- Carries a robot's camera arm and passes the drive torque from a worm wheel to its two side links.
- Datum: the arm's middle plane.
- Bearings: 15 mm bore, 5 mm wide, at 17 to 22 mm each side.
- Links: 4 mm aluminium plates, inner faces at ±25 mm, each with an 11 mm square hole. They must not work loose.
- Worm wheel: 20 mm bore, from −5 to +13. A tolerance ring, 18 mm inside and 15 mm wide, sits between wheel and shaft from −2.5 and slips at 23 N m.
- Encoder ring: 18 mm bore, 3.5 mm wide, bonded on at −11.5 to −8.
- The wheel is fitted from the right, the encoder ring from the left.
- Grease inside, rain at the ends.
- 20 a year.

Wheel and encoder ring come on from opposite sides, which suggests a collar between them. It is 24 mm in diameter, from −8 to −5, and gives each its stop.

Beside it a 2.5 mm step of 19.9 mm centres the wheel's bore and stops the tolerance ring. The ring then grips an 18 mm seat. That diameter runs on to ±17, where its shoulders locate the bearings on 15 mm journals.

Each end is milled to an 11 mm square, made 0.04 mm over size so that the link presses on without play. The square is 3.8 mm long in a 4 mm link; a washer therefore bears on the link, and a screw in the shaft's M5 thread pulls the link against the shoulder.

If one link took all 23 N m, the square would see 23,000 / (0.208 × 11³) = 83 MPa. Stainless 303 carries that, turns easily and resists rust at the exposed ends.

The part in OpenSCAD (millimetres):

```openscad
// Shoulder shaft. z runs from its left end to the right; the arm's middle plane lies at z = 28.8.

$fn = 96;
eps = 0.01;

EDGE = 0.3;  // lead-in chamfer of turned pieces

ARM_BEARING_D = 15;
ARM_WHEEL_W = 10;
CAVITY_HALF = 17;
TOLERANCE_RING = [18, 20, 15];  // a tolerance ring holds the wheel, and slips at 23 N m when the head is struck: 1.3 kN on teeth and bearings at most
TOLERANCE_RING_AT = -2.5;
LINK_T = 4;
LINK_IN = 25;
LINK_SQUARE = 11;
LINK_PRESS = 0.04;  // the shaft's squares are this much tight in the links
SHAFT_COLLAR = -8;
COLLAR_D = 24;

START = 0.2 - LINK_IN - LINK_T;
END = LINK_IN + LINK_T - 0.2;
LENGTH = END - START;
SQUARE_L = -START - LINK_IN;  // length of the squares that drive the links

SCREW = 5;
PITCH = 0.8;
THREAD_DEPTH = 10;


// The half section (radius, station), with the outer corners chamfered.
module section() {
    bearing = ARM_BEARING_D / 2;
    ring = TOLERANCE_RING[0] / 2;
    collar = COLLAR_D / 2;
    seat = (TOLERANCE_RING[1] - 0.1) / 2;
    wheel = -ARM_WHEEL_W / 2;

    polygon([
        [0, START],
        [bearing - EDGE, START], [bearing, START + EDGE],
        [bearing, -CAVITY_HALF],
        [ring - EDGE, -CAVITY_HALF], [ring, -CAVITY_HALF + EDGE],
        [ring, SHAFT_COLLAR],
        [collar - EDGE, SHAFT_COLLAR], [collar, SHAFT_COLLAR + EDGE],
        [collar, wheel - EDGE], [collar - EDGE, wheel],
        [seat, wheel],
        [seat, TOLERANCE_RING_AT - EDGE], [seat - EDGE, TOLERANCE_RING_AT],
        [ring, TOLERANCE_RING_AT],
        [ring, CAVITY_HALF - EDGE], [ring - EDGE, CAVITY_HALF],
        [bearing, CAVITY_HALF],
        [bearing, END - EDGE], [bearing - EDGE, END],
        [0, END]
    ]);
}

// What one hole takes away, down from the origin; a blind thread has its tap drill and the drill's point below it.
module tapped(d, pitch, depth) {
    r = d / 2;
    core = (d - pitch) / 2;
    deep = depth + 3 * pitch;
    rotate_extrude()
        polygon([
            [0, eps], [r, eps], [r, -depth],
            [core, -depth], [core, -deep], [0, -deep - 0.6 * core]
        ]);
}

// What surrounds a link's square.
module around_square() {
    linear_extrude(SQUARE_L + eps)
        difference() {
            circle(ARM_BEARING_D);
            square(LINK_SQUARE + LINK_PRESS, center = true);
        }
}

module shaft() {
    difference() {
        translate([0, 0, -START])
            rotate_extrude()
                section();

        translate([0, 0, -eps])
            around_square();
        translate([0, 0, LENGTH - SQUARE_L])
            around_square();

        mirror([0, 0, 1])
            tapped(SCREW, PITCH, THREAD_DEPTH);
        translate([0, 0, LENGTH])
            tapped(SCREW, PITCH, THREAD_DEPTH);
    }
}

shaft();
```
